- Connects the handle's crank to the latch that drives the moving contact, in each pole of a circuit breaker.
- Datum: the crank's side face. The latch's face lies level with it.
- Crank: a 1.65 mm hole, 7.8 mm deep, 5.1 mm from the handle's axle. The handle turns 80°.
- Latch: 1.2 mm thick, with a 1.62 mm hole. Below it is a blind groove 0.8 mm deep, whose plastic floor covers a live part.
- The holes are 16.1 mm apart, with parallel axes, and both must turn freely.
- The pole's side wall is 3.6 mm above the datum and is fitted last. A boss on it comes down to 3.1 mm above the datum, and lies over the link's latch end while the breaker is on.
- Load: the handles share 50 N at 11.8 mm from the axle, so 50 / 4 x 11.8 / 5.1 = 29 N here with the crank square to the link. About 20 N stays on while the breaker is on.
- 1,200,000 a year, four to a breaker.

Two parallel holes in level faces can be joined by one piece of wire bent to a U. Wire of 1.5 mm turns freely in both.

The web runs 2.1 mm above the faces, measured to its centre. The bends therefore end 0.3 mm short of the holes, and only straight wire turns in them. That offset bends the web: 29 N x 2.7 mm / 0.33 mm³ = 240 MPa. Soft 304 would be about at its yield point, so the wire is hard drawn.

The legs differ. The one in the crank goes 5.9 mm deep and keeps the link square, which a latch 1.2 mm thick can't do. The other passes through the latch and 0.6 mm into the groove, 0.2 mm short of its floor.

No clip is needed. The side wall lets the link rise 0.75 mm, and then 1.05 mm of wire is still in the latch. The web's top is 2.85 mm above the faces, so the boss leaves it 0.25 mm while the breaker is on; a link that has risen is led under the boss by its round bend.

The part in build123d (millimetres):

```python
"""Link. The origin is on the web's centre line, over the crank's hole; the datum, the crank's side face, is at Z = -2.1."""

from math import atan2, degrees
from build123d import *

def polar(radius, angle, about=(0, 0)):
    return Vector(about) + Vector(radius, 0).rotate(Axis.Z, angle)


def bearing(way):
    return degrees(atan2(way.Y, way.X))


AXLE = Vector(31.5, 59)
THROW = 80
PIVOT, OPEN, OVERTRAVEL, PAST_CENTRE = Vector(54.5, 46.5), 15, 6, 12
POST = Vector(1, 12.5)
EYE_ANGLE, LATCH_EYE = 194, 4.5  # the latch's hole, as angle and distance from the post on which the latch turns
LATCH_SET = 10
LINK_D, LINK_R, LINK_Z, CRANK_R = 1.5, 1.8, 15, 5.1
LATCH_Z = 11.7
LINK_EYE = polar(LATCH_EYE, EYE_ANGLE, POST)


def at_off(point, turn=OPEN):
    """Where a point of the mechanism lies in the pole."""
    return PIVOT + Vector(point).rotate(Axis.Z, turn)


CRANK_ANGLE = bearing(at_off(polar(LATCH_EYE, EYE_ANGLE + LATCH_SET, POST), -OVERTRAVEL) - AXLE) - PAST_CENTRE + THROW
CRANK = polar(CRANK_R, CRANK_ANGLE, AXLE)
LINK_L = (at_off(LINK_EYE) - CRANK).length


def round_wire(path, diameter):
    with BuildPart() as wire:
        with BuildSketch(Plane(path @ 0, z_dir=path % 0)):
            Circle(diameter / 2)
        sweep(path=path)
    return wire.part


def make_staple(diameter, radius, span, first_leg, last_leg):
    """Wire bent to a U, its legs pointing to -Z."""
    with BuildLine() as path:
        FilletPolyline((0, 0, -first_leg), (0, 0, 0), (span, 0, 0), (span, 0, -last_leg), radius=radius)
    return round_wire(path.wire(), diameter)


LINK = (LINK_D, LINK_R, LINK_L, 8, LINK_Z - LATCH_Z + 0.6)

result = make_staple(*LINK)
```
